This part closes the top of a pool robot and carries its filter canister when the owner lifts it out. y runs forward from the rear axle, z up from the floor.

The canister's rim is 164 mm wide, runs from y 98 to 249 and slopes from z 260 down to 222. Inside is a ledge 5 mm lower. On each side a barb reaches 89.5 mm from the middle at y 173.5, z 231; the owner must be able to free it with a fingertip. The rim must not bulge when the mesh clogs.

The body's seam passes z 269.7 at y 42, 269 at y 110, 254 at y 205 and 240 at y 262. Within 56 mm of the middle it drops to z 222 in front, at the back wall of the body's hand hole, y 257. In the lid's rear edge stands an island of the body that carries the nozzle: about 88 mm wide at y 42, narrowing to 80 mm, and ending at y 91. The deck round the canister is under about 5 kPa of suction and must be shut off.

A U-shaped handle turns on two 5 mm pins at y 151, z 270.5. It folds flush and swings up 103°. Its two hooks, 99 to 106 mm from the middle, reach 17.5 mm from the pins' axis; they pass down through the lid and, with the handle folded, lock under the deck. A full canister pulls on it with 30 N. Sun, chlorine; 40,000 a year.

As the face that dries in the sun, it is ASA, injection-moulded with 2.5 mm walls.

Underneath, a skirt stands on the canister's ledge and a rib bears on the deck, so suction draws little water past the filter. Six 2 mm air holes open into the space between them, two each in the skirt, the rib and the lid's top; at 5 kPa they let by about 2 l/min (0.6 x 19 mm² x 3.2 m/s). Twelve small forks on the skirt reach over the rim and stop it bulging.

Two spring latches, 22 mm wide and a little over 3 mm thick at the root, have windows for the barbs. They stand about 9 mm off the canister's walls, enough for a fingertip; I estimate 5 N to free one, to be tested.

The handle lies in a recess 7 mm deep, with a finger pocket under its front bar. Each pivot bore is formed half from above and half from below, so it needs no slide. Slides form only the latch windows and the vents in the skirt and the rib. Small holes let trapped air out as the robot sinks.

The model, in CadQuery:

```python
"""Lid."""

import math
import cadquery as cq

WALL = 2.5
DRAFT, LEAST = 0.011, 0.0095  # run over rise: about 0.6 degrees on walls, 0.55 on seats and bores
SHUT = 0.07  # the same, 4 degrees, at the edges of windows where one half of the mould shuts on the other
ROOT, RIB_ROOT, TIGHT_ROOT = WALL / 2, 0.8, 0.6  # radius of inside corners between walls, at the foot of ribs and bosses, and where room is short
SEAM = 0.3  # gap that shows between two shells
SEAT = 0.05  # between faces that bear on each other and shut the suction chamber
LIP_WALL = 1.15
FAR = 400  # reach of a tool that cuts right through
ROW_START, ROW_STEP, SECTIONS = -45, 50, 15
SEAM_ROWS = [(89, 244), (108.5, 236.5), (121.5, 228.5), (129, 219.5), (130, 211), (125.5, 203), (116, 196), (104.5, 190)]
ROOF_ROWS = [
    (86.5, 269, 64, 279, 50, 271, 273),
    (104, 273.5, 70, 283, 57, 274.5, 277),
    (114.5, 275.5, 75, 285, 63, 275.5, 279),
    (120, 274, 79, 284, 67, 274, 278),
    (120.5, 268.5, 80.5, 280, 68.5, 270.5, 274.5),
    (118, 260.5, 79.5, 272.5, 67.5, 262.5, 265.5),
    (111.5, 249.5, 76.5, 260, 61, 246, 248),
    (101, 236, 71, 240, 48, 221, 222),
]
NOSE = [(0, 306), (80, 301.5, 17), (106, 287, 8), (128, 254)]  # from above, at its foot
NOSE_RAKE = [(90, -1.2), (135, -0.3), (180, 1.2), (225, 8.5), (270, 31), (315, 70)]  # height, how far it has fallen back
TAIL = [(49, -28.5, 2), (61, -36, 4), (135, 0)]  # from above, at the seam
TAIL_RAKE = [(215, -0.4), (235, 0), (255, 4), (275, 12), (295, 24)]
BROW = [(234, 0), (247, 15)]  # height and setback of the slope between the hand hole and the handle
CREASE = 2.5  # radius of the body's edges
POCKET_Y, POCKET_Z = 257, 197  # back wall of the hand hole behind the carrying bar, and the height at which it is measured
BAR_Y, BAR_Z, BAR_R = 291, 201.5, 255  # the bar's rear edge, and its radius from above
LID_Y = 42
LID_SEAM = [(LID_Y, 269.7), (110, 269, 60), (205, 254, 34), (262, 240, 6), (330, 240)]
LID_APRON = [(56, 222), (88, 258)]
APRON_LAND = [(256.5, 215), (290, 215), (288, 239.6), (258.3, 227.8)]  # from the side: takes the feather edge off the apron's flanks
HANDLE = [(91.5, 210, 7), (98.5, 162), (98.5, 147), (109, 147), (105, 236, 8), (77, 251, 3), (61, 242.5, 2)]
HANDLE_DEPTH = 7
PIVOT = (151, 270.5)
PIN_JOURNAL = 5
PIN_X = 92.5
LUG_OPEN = 2.8
HOOK_R = (12, 17.5)
GRIP_HALF = 40
FINGER_Z = 230
LID_NOTCH = [(46, 20), (40, 91, 16)]
BADGE, BADGE_DEPTH = [(20, 96), (13, 132, 9)], 0.6  # the seat of the maker's label
VENT_D, LID_VENTS = 2, [(81, 46.5), (85, 203)]
SKIRT_VENT = (73.5, 274)  # x and z
SEAL_RIB = [(97.4, 91.8, 10), (97.4, 200), (92, 216), (92, 320)]  # under the lid; it bears on the deck round the canister's opening
CAN_HALF, CAN_Y, CAN_WALL = 82, (98, 249), 2  # at the rim, which stands out by one wall
CAN_MIDDLE, CAN_LEDGE = sum(CAN_Y) / 2, 5  # the lid's skirt bears on a ledge so far under the rim
CAN_FORKS = ((-50, 22), (-56, -26, 26, 56))  # the lid's forks, which hold the rim in
CAN_RIM = (260, 222)  # height at the rear and at the front
LATCH_X, LATCH_Y, LATCH_W, LATCH_ROOT = 87.5, CAN_MIDDLE, 22, 3.6  # the latches stand 9 mm off the walls, for a fingertip
LATCH_TAIL = 12


def at_x(x):
    return cq.Plane.named("YZ", (x, 0, 0))


def at_y(y):
    return cq.Plane.named("XZ", (0, y, 0))


def at_z(z):
    return cq.Plane.named("XY", (0, 0, z))


def padded(corners):
    return [(*c, 0, 0)[:4] for c in corners]


def profile(plane, corners):
    """A wire through corners (u, v, blend, bow). blend: how far from the corner its rounding starts; bow: how far the side that follows bulges to its right."""
    corners = padded(corners)
    sides = []
    for (u0, v0, blend0, bow), (u1, v1, blend1, _) in zip(corners, corners[1:] + corners[:1]):
        a, b = cq.Vector(u0, v0, 0), cq.Vector(u1, v1, 0)
        pole = (a + b) * 0.5 + (b - a).normalized().cross(cq.Vector(0, 0, 1)) * (2 * bow)
        t0, t1 = blend0 / (b - a).Length, 1 - blend1 / (b - a).Length
        sides.append((a, bow, [a * ((1 - s) * (1 - t)) + pole * (s + t - 2 * s * t) + b * (s * t) for s, t in ((t0, t0), (t0, t1), (t1, t1))]))
    outline = cq.Workplane(plane)
    for (_, _, before), (corner, bow, poles) in zip(sides[-1:] + sides, sides):
        if (poles[0] - before[2]).Length > 1e-6:
            outline = outline.bezier([before[2], corner, poles[0]])
        if bow:
            outline = outline.bezier(poles)
        else:
            outline = outline.moveTo(poles[0].x, poles[0].y).lineTo(poles[2].x, poles[2].y)
    return outline.wire()


def mirrored(half):
    """The whole outline from its right half, which runs from the bottom to the top."""
    half = padded(half)
    left = [(-u, v, blend, half[k - 1][3] if k else 0) for k, (u, v, blend, _) in enumerate(half) if u]
    return half + left[::-1]


def inset(corners, by):
    """An anticlockwise outline moved inward."""
    corners, moved = padded(corners), []
    for before, (u, v, blend, bow), after in zip(corners[-1:] + corners, corners, corners[1:] + corners[:1]):
        a, b = math.atan2(v - before[1], u - before[0]), math.atan2(after[1] - v, after[0] - u)
        turn = math.remainder(b - a, math.tau) / 2
        reach = by / math.cos(turn)
        moved.append((u - reach * math.sin(a + turn), v + reach * math.cos(a + turn), blend and max(blend - by * math.tan(turn), 0.8), bow))
    return moved


def oblong(half, v0, v1, blend=0):
    return mirrored([(half, v0, blend), (half, v1, blend)])


def bowed(a, b, lean):
    """The bow of a side from a up to b that still leans by lean degrees at its more upright end."""
    return math.dist(a, b) / 4 * math.tan(math.atan2(abs(b[0] - a[0]), b[1] - a[1]) - math.radians(lean))


def row_at(rows, y):
    """A row of sizes at any y, on a natural cubic spline through the listed ones."""
    k = min(int((y - ROW_START) / ROW_STEP), len(rows) - 2)
    t, row = (y - ROW_START) / ROW_STEP - k, []
    for v in zip(*rows):
        m = [0.0] * len(v)
        for _ in range(30):
            for i in range(1, len(v) - 1):
                m[i] = (6 * (v[i - 1] - 2 * v[i] + v[i + 1]) - m[i - 1] - m[i + 1]) / 4
        row.append((1 - t) * v[k] + t * v[k + 1] + (((1 - t) ** 3 - (1 - t)) * m[k] + (t**3 - t) * m[k + 1]) / 6)
    return row


def lofted(sections, ruled=False):
    return cq.Workplane(obj=cq.Solid.makeLoft([section.val() for section in sections], ruled)).clean()


def across(corners, half=FAR):
    """A side profile (y, z) drawn across the robot."""
    return profile(at_x(0), corners).extrude(half, both=True)


def lengthwise(corners, y0, y1):
    """A front profile (x, z) drawn along the robot."""
    return profile(at_y(y0), corners).extrude(y0 - y1)


def upright(corners, z0, z1, draft=0.0):
    """A plan drawn from z0 up or down to z1, narrowing by draft on the way."""
    if draft:
        return lofted([profile(at_z(z0), corners), profile(at_z(z1), inset(corners, draft * abs(z1 - z0)))], ruled=True)
    return profile(at_z(min(z0, z1)), corners).extrude(abs(z1 - z0))


def block(x0, x1, y0, y1, z0, z1):
    return cq.Workplane("XY", origin=(x0, y0, z0)).box(x1 - x0, y1 - y0, z1 - z0, centered=False)


def rectangle(u0, u1, v0, v1):
    return [(u1, v0), (u1, v1), (u0, v1), (u0, v0)]


def pair(shape):
    return shape.mirror("YZ", union=True)


def lowered(shape, by):
    return shape.translate((0, 0, -by))


def new_edges(body, *sources):
    """The edges along which the faces of the sources meet each other."""
    old = cq.Compound.makeCompound([e for source in sources for e in source.edges().vals()])
    return [e for e in body.edges().vals() if cq.Vertex.makeVertex(*e.positionAt(0.5).toTuple()).distance(old) > 0.005]


def sharp_edges(part, least):
    """The outside corners of a part that are longer than least."""
    found = []
    for solid in part.solids().vals():
        for edge in solid.Edges():
            if edge.Length() <= least:
                continue
            middle = edge.positionAt(0.5)
            normals = [face.normalAt(middle) for face in edge.ancestors(solid, "Face").Faces()]
            if len(normals) == 2 and math.degrees(normals[0].getAngle(normals[1])) > 40:
                # a point beside the edge is in the solid only at an inside corner
                if not solid.isInside(middle + (normals[0] - normals[1]) * 0.05):
                    found.append(edge)
    return found


STATIONS = [ROW_START + k * ROW_STEP * (len(SEAM_ROWS) - 1) / (SECTIONS - 1) for k in range(SECTIONS)]


def roof(depth=0):
    """Flanks, shoulders and valley above the seam."""
    sections = []
    for y in STATIONS:
        (w, seam), (edge_x, edge_z, ridge_x, ridge_z, foot_x, foot_z, middle) = row_at(SEAM_ROWS, y), row_at(ROOF_ROWS, y)
        start = (w + 0.1, seam - 7)
        half = [(w + 2, 100), (*start, 0, bowed(start, (edge_x, edge_z), 0.9)), (edge_x, edge_z, 3.5, 0.8), (ridge_x, ridge_z, 3), (foot_x, foot_z, 2, middle - foot_z)]
        sections.append(profile(at_y(y), inset(mirrored(half), depth)))
    return lofted(sections)


def nose_plan(depth, back):
    return [(x, y - back, blend, bow) for x, y, blend, bow in inset(mirrored([(150, -70), (150, 240)] + NOSE[:0:-1] + [(*NOSE[0], 55)]), depth)]


def tail_plan(depth, forward):
    return [(x, y + forward, blend, bow) for x, y, blend, bow in inset(mirrored([TAIL[0], (*TAIL[1], 1.5), TAIL[2], (150, 10), (150, 330)]), depth)]


def nose(depth=0):
    """All that lies behind the upper shell's front face."""
    return lofted([profile(at_z(z), nose_plan(depth, back)) for z, back in NOSE_RAKE])


def tail(depth=0):
    """All that lies ahead of the upper shell's rear face."""
    rear = lofted([profile(at_z(z), tail_plan(depth, forward)) for z, forward in TAIL_RAKE])
    return rear.union(block(-145, 145, 60, 320, 80, 220))


def pocket(depth=0):
    """The hand hole behind the carrying bar, whose flanks rise into the shoulders."""
    flanks = []
    for z in (POCKET_Z - 25, POCKET_Z + 90):
        half = 49 + (z - POCKET_Z) * 0.37 + depth * 1.1
        flanks.append(profile(at_z(z), mirrored([(half - 6, POCKET_Y - 30), (half + 13, POCKET_Y + 63)])))
    (low, _), (high, setback) = BROW
    side = [(POCKET_Y + 0.6, 180), (330, 180), (330, 320), (POCKET_Y - setback - 1, 320), (POCKET_Y - setback, high), (POCKET_Y, low, 2)]
    section = inset([(BAR_R - 0.2, 160), (BAR_R + 60, 160), (BAR_R + 60, BAR_Z + 8), (BAR_R + 0.3, BAR_Z, 3.5)], depth)
    bar = profile(at_y(0), section).revolve(360, (0, 0), (0, 1)).translate((0, BAR_Y - BAR_R, 0))
    return lofted(flanks, ruled=True).intersect(across(inset(side, -depth))).cut(bar)


def hull():
    """The outside of the upper shell and the lid as one solid."""
    body, front, rear = roof().cut(pocket()), nose(), tail()
    shell = body.intersect(front)
    edges = [e for e in new_edges(shell, body, front) if e.positionAt(0.5).y > 250 and e.positionAt(0.5).z > 101]
    body = shell.newObject(edges).fillet(CREASE)
    shell = body.intersect(rear)
    edges = [e for e in new_edges(shell, body, rear) if e.positionAt(0.5).y < 0 and e.positionAt(0.5).z > TAIL_RAKE[0][0] + 1]
    return shell.newObject(edges).fillet(CREASE)


def lid_space(grow):
    """The room that the lid takes, grown all round; the nozzle's island stands in its rear edge."""
    line = [(y - grow * (k == 0), z - grow, *rest) for k, (y, z, *rest) in enumerate(LID_SEAM)]
    return (
        across(line + [(330, 330), (LID_Y - grow - 1, 330)], FAR / 2)
        .union(lengthwise(inset(mirrored(LID_APRON), -grow), 238 - grow, 329))
        .cut(upright(inset(mirrored(LID_NOTCH), grow), 262, 340, DRAFT))
    )


def handle_plan(grow=0, swing=False):
    """swing: with room for its front edge and its tails as it is raised."""
    return inset(mirrored([(x, y + swing * (0.8 * (y > 230) - 1.8 * (y < PIVOT[0])), *rest) for x, y, *rest in HANDLE]), -grow)


def handle_recess(depth=0):
    plan = upright(handle_plan(0.3 + depth, swing=True), 232 - depth, 290, -LEAST)
    floor = lowered(roof(), HANDLE_DEPTH + depth)
    recess = plan.cut(floor)
    if not depth:
        recess = recess.newObject(new_edges(recess, plan, floor)).fillet(TIGHT_ROOT)
    rows = ((FINGER_Z - depth, GRIP_HALF - 2, 219), (FINGER_Z + 6 - depth / 2, GRIP_HALF + 1.7, 215.8), (300, GRIP_HALF + 4.6, 213))
    recess = recess.union(lofted([profile(at_z(z), inset(oblong(half, back, 300, 6), -depth)) for z, half, back in rows], ruled=True))
    if not depth:
        recess = recess.edges("<Z").fillet(ROOT)
    return recess


def lid_room(depth):
    return roof(depth).intersect(nose(depth)).cut(pocket(depth)).cut(handle_recess(depth))


RIM_SLOPE = (CAN_RIM[1] - CAN_RIM[0]) / (CAN_Y[1] - CAN_Y[0])


def rim_z(y):
    return CAN_RIM[0] + RIM_SLOPE * (y - CAN_Y[0])


def under_rim(lift=0):
    """All that lies under the canister's sloping rim."""
    return across([(300, 0), (300, rim_z(300) + lift), (0, rim_z(0) + lift), (0, 0)], FAR / 2)


def canister_plan(depth=0):
    return inset(oblong(CAN_HALF, *CAN_Y, 10), depth)


def latch_z():
    """Height of the ledge under the canister's two barbs."""
    return rim_z(LATCH_Y) - 10


def pivot_slots(way):
    """The slots for the handle's pins that are open upward (1) or downward (-1); the two kinds meet on a leaning face."""
    (y, z), r, x = PIVOT, PIN_JOURNAL / 2 + 0.1, PIN_X + LUG_OPEN
    meet = [(x - 2 * r * SHUT - 12 * LEAST, z + r + 12), (x - 2 * r * SHUT, z + r), (x, z - r), (x + 12 * LEAST, z - r - 12)]
    slot = (
        cq.Workplane(at_x(PIN_X - 1))
        .moveTo(y + r, z)
        .lineTo(y + r + 0.3, z + way * 12)
        .lineTo(y - r - 0.3, z + way * 12)
        .lineTo(y - r, z)
        .threePointArc((y, z - way * r), (y + r, z))
        .close()
        .extrude(HANDLE[2][0] - PIN_X + 1.5)
    )
    return pair(slot.intersect(lengthwise(meet + [(x + way * 9, z - r - 12), (x + way * 9, z + r + 12)], y - 9, y + 9)))


def lid_seat():
    """The sealing rib's foot, and the inner half of the lid's front edge, come down on to the upper shell."""
    return (
        upright(inset(mirrored(SEAL_RIB), -1), 200, 300)
        .intersect(lid_space(SEAM - SEAT))
        .intersect(nose(LIP_WALL))
        .cut(pocket(LIP_WALL).intersect(block(2 - LID_APRON[0][0], LID_APRON[0][0] - 2, 240, 330, 200, 300)))
    )


def lid_reach():
    """The lid's room, and that of what hangs from it into the canister."""
    land = across(APRON_LAND, LID_APRON[1][0] - 10).cut(lengthwise(mirrored([(x - 2, z) for x, z in LID_APRON]), 250, 300))
    return (
        lid_space(0)
        .union(block(-CAN_HALF - 2.8, CAN_HALF + 2.8, CAN_Y[0] - 2.8, CAN_Y[1] + 2.5, 205, 300))
        .union(block(-SEAL_RIB[0][0] + 3.5, SEAL_RIB[0][0] - 3.5, LATCH_Y - 14, LATCH_Y + 14, 205, 300))
        .union(lid_seat())
        .cut(land)
    )


def latch_windows(reach):
    return pair(block(LATCH_X - 0.5, reach, LATCH_Y - 6.3, LATCH_Y + 6.3, latch_z() - 0.3, latch_z() + 5))


def latch():
    """The right spring latch. Its tail is bevelled, so that a fingertip pushed up behind it wedges it open."""
    tip = latch_z() - LATCH_TAIL
    inner, outer = LATCH_X + LEAST * (290 - tip), LATCH_X + LATCH_ROOT - LEAST * (290 - tip)
    blade = [(LATCH_X, 290), (inner, tip + 2), (inner + 1, tip), (outer - 0.4, tip), (outer, tip + 1), (LATCH_X + LATCH_ROOT, 290)]
    return lengthwise(blade, LATCH_Y - LATCH_W, LATCH_Y + LATCH_W).intersect(
        upright(rectangle(70, 110, LATCH_Y - LATCH_W / 2, LATCH_Y + LATCH_W / 2), 290, 200, LEAST)
    )


def rim_forks():
    """Ribs on the skirt whose teeth hold the canister's rim in against a clogged mesh."""
    sides, ends = CAN_FORKS
    places = [(sx * CAN_HALF, CAN_MIDDLE + along, 90 - 90 * sx) for along in sides for sx in (1, -1)] + [(x, y, turn) for x in ends for y, turn in zip(CAN_Y, (270, 90))]
    forks = []
    for x, y, turn in places:
        z = rim_z(y)
        side = [(-3.5, z + 0.9), (-0.15, z + 0.8), (0, z - 3), (0.8, z - 4.5), (1.5, z - 4.5), (1.9, z - 3), (2.6, 290), (-3.5, 290)]
        fork = lengthwise(side, -3, 3).intersect(upright(rectangle(-9, 9, -1, 1), z - 5, 291, -LEAST))
        forks += fork.rotate((0, 0, 0), (0, 0, 1), turn).translate((x, y, 0)).solids().vals()
    return cq.Workplane(obj=cq.Compound.makeCompound(forks))


def skirt_vents():
    """Let the air out of the canister's top, through the skirt and the sealing rib."""
    return pair(cq.Workplane(at_y(CAN_Y[0] + 10)).pushPoints([SKIRT_VENT]).circle(VENT_D / 2).extrude(CAN_Y[0] + 60))


y, z = PIVOT
inner, outer = HANDLE[2][0] - 0.5, HANDLE[3][0] + 0.2

# the sealing rib
rib = upright(inset(mirrored(SEAL_RIB), -0.1), 290, 230, LEAST).cut(upright(inset(mirrored(SEAL_RIB), 2.5), 290, 229, -LEAST))

# seats in the canister's rim
skirt = (
    upright(canister_plan(CAN_WALL + 0.3), 290, 210, LEAST)
    .cut(upright(canister_plan(CAN_WALL + 3.2), 290, 210, -LEAST))
    .cut(under_rim(-CAN_LEDGE))
)

room = lid_room(WALL).cut(skirt).cut(rib)
corners = [e for e in sharp_edges(room, 28) if e.positionAt(0.5).y > LID_Y and e.positionAt(0.5).z > LID_APRON[0][1]]
room = room.newObject([e for e in corners if not 210 < e.positionAt(0.5).y < 215]).fillet(RIB_ROOT)
# the skirt's forks, two spring latches and two pivot lugs hang in this room
room = (
    room.cut(rim_forks())
    .cut(pair(latch()).cut(latch_windows(LATCH_X + 5)))
    .cut(pair(upright(rectangle(PIN_X - 0.2, inner - 1.5, y - 5.5, y + 5.5), 290, z - 5.5, LEAST)))
)

collar = (
    upright(inset(mirrored(LID_NOTCH), -3.4), 277, 280.6, 0.15)
    .cut(block(-FAR, FAR, 0, 66, 0, FAR))
    .cut(upright(inset(mirrored(LID_NOTCH), -0.3), 262, 340, -DRAFT))
)

lid = (
    hull()
    .intersect(lid_reach())
    .cut(handle_recess())
    .cut(room)
    .union(collar)
    .cut(upright(mirrored(BADGE), 270, 290).cut(lowered(roof(), BADGE_DEPTH)))
)

# each pivot bore is formed half from above and half from below; a nick marks the handle's edge
lid = (
    lid.cut(pair(block(inner, outer, HANDLE[2][1] - 2.3, y + 6, 255, 290)))
    .cut(pivot_slots(1))
    .cut(pivot_slots(-1))
    .cut(pair(upright(handle_plan(0.3), 255, 290).intersect(block(inner - 1, outer, y + 5.5, y + HOOK_R[1] + 1, 255, 290))))  # the hooks swing through here
    .cut(upright(oblong(7.5, 206.5, 212), 263.6, 270))
)

# the air leaves as it sinks
lid_vents = cq.Workplane(at_z(264)).pushPoints([(sx * x, y) for x, y in LID_VENTS for sx in (1, -1)]).circle(VENT_D / 2).extrude(26)
result = lid.cut(skirt_vents()).cut(lid_vents)
```
